- What it does: passes a propeller's pull from a snap ring on the shaft towards a bearing's inner ring.
- Shaft: 3.99 mm; the washer must drop over it by hand.
- Snap ring: 3.8 mm inside, 5.4 mm outside, with a 0.8 mm gap in its circumference.
- Bearing: inner ring 4 mm bore, 5.6 mm outside. Its fixed shield begins at 5.7 mm, sunk 0.3 mm below the ring's face, and must not be touched.
- Between the washer and the bearing goes a graded shim that sets the end play.
- Space along the shaft: 1.25 mm nominal from bearing to snap ring, of which at least 0.6 mm must stay free for shim and play.
- Load 17 N, turning with the shaft, open to damp air and dust.
- Quantity: 20,000 a year.

A snap ring with a gap presses unevenly, so a closed, stiff washer has to spread its load before it reaches the brass shim. It is stamped from 304 stainless strip, which resists damp without a coating that would alter its thickness.

The outside is 5.6 mm, the same as the bearing's inner ring: it reaches past the snap ring's outer edge. Pushed to one side on the shaft, it reaches 2.855 mm from the axis, just over the shield's edge at 2.85 mm, but the shim and the shield's 0.3 mm recess keep the two apart. The bore is 4.1 mm, 0.11 mm over the shaft, so it drops on by hand. The snap ring presses on it with 17 N / 9.2 mm² = 1.8 MPa.

At 0.6 mm thick it leaves 0.65 mm for shim and play. The rim is 0.75 mm wide, wider than the strip is thick, which suits stamping.

The part in CadQuery (millimetres):

```python
"""Thrust washer."""

import cadquery as cq

WASHER_D, WASHER_BORE, WASHER_T = 5.6, 4.1, 0.6

result = (
    cq.Workplane("XY")
    .circle(WASHER_D / 2)
    .circle(WASHER_BORE / 2)
    .extrude(WASHER_T)
)
```
